- Plain roll of a pair that squeezes steel coins into medals 21 mm wide.
- Datum: middle of the barrel's length.
- Mating roll: 59.4 mm across, 35 mm wide. The axes are 60 mm apart at the closest setting, where the gap must be 0.6 mm.
- Two full-complement needle bearings without inner rings, for 28 mm journals, lie 25 to 45 mm from the datum on each side.
- Thrust washers, 30 mm bore, have their inner faces 21 mm from the datum on each side.
- A gear 24 mm wide, with a hexagonal bore 22 mm across flats, starts 46 mm behind the datum. A 3 mm washer and an M8 nut hold it.
- Load: 40 kN across the middle; 80 Nm through the gear, about 190 Nm if the rolls jam.
- Greased, indoors. 60 a year.

Needles run straight on the journals and coins on the barrel, so both must be hard. O1 tool steel is turned, its hexagon milled, then induction-hardened to about 60 HRC and ground. Hexagon and thread stay soft.

The gap and axis distance fix the barrel at 59.4 mm. It is 35 mm wide, which leaves 7 mm beside the medal on each side. Shoulders of 38 mm end 20.9 mm from the middle, for 0.1 mm of play at each washer.

The weakest place is beside the shoulder, where a round relief of 1.5 mm radius takes the journal down to 27.2 mm. Bending there is 20 kN × 12.6 mm = 252 Nm, or 128 MPa. The radius raises it about 1.9 times, to some 240 MPa; a sharp corner would raise it more.

The hexagon is 21.8 mm across flats, 0.2 mm under the gear's bore, so that the gear slides on.

The model, in FreeCAD:

```python
"""Anvil roll."""

import math

import FreeCAD as App
import Part
from FreeCAD import Vector

CHEEK_T = 20
CHEEK_GAP = 50
BLOCK_FLANGE = 3
ROLL_D = 59.4
ROLL_W = 35
JOURNAL_D = 28
SHOULDER_D, NECK_D, NECK_R = 38, 27.2, 1.5  # a round relief at each shoulder
GEAR_HEX = 22  # the gears' broached bores across flats
HEX_PLAY = 0.2  # off the roll; a gear is centred by turning it against the flats, and then clamped by its nut
SHIM, END_PLAY = 1, 0.1  # shims are picked to give this play
COUPLING_W = 24
BODY_L = CHEEK_GAP - 2 * (SHIM + END_PLAY)
DIE_SHOULDER = (BODY_L - ROLL_W) / 2
GEAR_AT = CHEEK_GAP / 2 + CHEEK_T + 1

ANVIL_SHOULDER = DIE_SHOULDER - BLOCK_FLANGE
EDGE = 1

shoulder = ROLL_W / 2 + ANVIL_SHOULDER
neck = shoulder + NECK_R
relief_r = NECK_D / 2 + NECK_R
# where the round relief runs out into the journal
relief_end = neck + math.sqrt(NECK_R**2 - (relief_r - JOURNAL_D / 2) ** 2)

# barrel, shoulders and journals
lower_journal = Part.makePolygon([
    Vector(0, 0, -GEAR_AT),
    Vector(JOURNAL_D / 2, 0, -GEAR_AT),
    Vector(JOURNAL_D / 2, 0, -relief_end),
])
lower_relief = Part.Arc(
    Vector(JOURNAL_D / 2, 0, -relief_end),
    Vector(NECK_D / 2, 0, -neck),
    Vector(relief_r, 0, -shoulder),
).toShape()
barrel = Part.makePolygon([
    Vector(relief_r, 0, -shoulder),
    Vector(SHOULDER_D / 2, 0, -shoulder),
    Vector(SHOULDER_D / 2, 0, -ROLL_W / 2),
    Vector(ROLL_D / 2, 0, -ROLL_W / 2),
    Vector(ROLL_D / 2, 0, ROLL_W / 2),
    Vector(SHOULDER_D / 2, 0, ROLL_W / 2),
    Vector(SHOULDER_D / 2, 0, shoulder),
    Vector(relief_r, 0, shoulder),
])
upper_relief = Part.Arc(
    Vector(relief_r, 0, shoulder),
    Vector(NECK_D / 2, 0, neck),
    Vector(JOURNAL_D / 2, 0, relief_end),
).toShape()
upper_journal = Part.makePolygon([
    Vector(JOURNAL_D / 2, 0, relief_end),
    Vector(JOURNAL_D / 2, 0, GEAR_AT - EDGE),
    Vector(JOURNAL_D / 2 - EDGE, 0, GEAR_AT),
    Vector(0, 0, GEAR_AT),
    Vector(0, 0, -GEAR_AT),
])
profile = Part.Wire(
    lower_journal.Edges + [lower_relief] + barrel.Edges + [upper_relief] + upper_journal.Edges
)
body = Part.Face(profile).revolve(Vector(0, 0, 0), Vector(0, 0, 1), 360)

# gear seat, undercut and M8 thread
hex_r = (GEAR_HEX - HEX_PLAY) / math.cos(math.pi / 6) / 2
corners = [
    Vector(hex_r * math.cos(i * math.pi / 3), hex_r * math.sin(i * math.pi / 3), -GEAR_AT)
    for i in range(6)
]
seat_l = COUPLING_W - 0.5
seat = Part.Face(Part.makePolygon(corners + [corners[0]])).extrude(Vector(0, 0, -seat_l))

down = Vector(0, 0, -1)
undercut_z = -GEAR_AT - seat_l
thread_z = undercut_z - 2.5
undercut = Part.makeCylinder(6 / 2, 2.5, Vector(0, 0, undercut_z), down)
thread = Part.makeCylinder(8 / 2, 10 - EDGE, Vector(0, 0, thread_z), down)
thread_tip = Part.makeCone(8 / 2, 8 / 2 - EDGE, EDGE, Vector(0, 0, thread_z - 10 + EDGE), down)

result = body.multiFuse([seat, undercut, thread, thread_tip]).removeSplitter()
Part.show(result)
```
